On top of a machine cabinet stands a small open terminal block for the host computer's line. This part shields it from above.

- Four hexagon posts stand round the block, with M4 threads in their tops at (±26, ±44) from the middle. The threads are 10 mm deep.
- A flat steel plate, 80 x 126 x 5 mm, already lies on the posts, and the same four screws must hold it.
- The terminals cover x = -32 to -12 and y = -36 to 36, and stay open at the sides for wiring.
- A 25 mm cable harness rises past one end, only a few millimetres away, and moves when the operator swings the console, so nothing should catch it.
- Indoor air, dust, and the odd dropped tool.
- One a machine, 20 a year.

With only 20 a year, a plain block milled from 6061-T6 in two set-ups is enough, and it needs no coat indoors. Its outline follows the plate below, 80 x 126 mm, so it overhangs the terminals by 8 mm on their nearer side and far more elsewhere. Corners have a 4 mm radius, which is kinder to the moving harness than a sharp one. That rounds only the upright edges, and on a square, sharp upper rim the harness could still chafe. So this rim has a 2 mm radius all round, milled in the same set-up as the counterbores. The block is 24 mm thick.

Four 4.5 mm holes match the posts. Counterbores 8.5 mm wide and 10 mm deep sink the screw heads out of the harness's way. They also leave 14 mm of metal under each head: with the 5 mm plate, an M4 x 25 screw reaches 6 mm into its post.

CAD program (CadQuery, mm):

```python
"""Junction roof. It overhangs the open terminals of the host line."""

import cadquery as cq


def grid(xs, ys):
    return [(x, y) for x in xs for y in ys]


def both(half, middle=0):
    return (middle - half, middle + half)


CLEAR = {3: 3.4, 4: 4.5, 5: 5.5, 6: 6.6, 8: 9, 10: 11}
JUNCTION_ROOF = (80, 126, 24)
JUNCTION_POSTS = grid(both(26), both(44))

roof = (
    cq.Workplane("XY")
    .box(*JUNCTION_ROOF, centered=(True, True, False))
    .edges("|Z")
    .fillet(4)
    .faces(">Z")
    .edges()
    .fillet(2)  # the upper rim, which the moving harness may touch
    .faces(">Z")
    .workplane(origin=(0, 0, 0))
    .pushPoints(JUNCTION_POSTS)
    .cboreHole(CLEAR[4], 8.5, 10)
)

result = roof
```
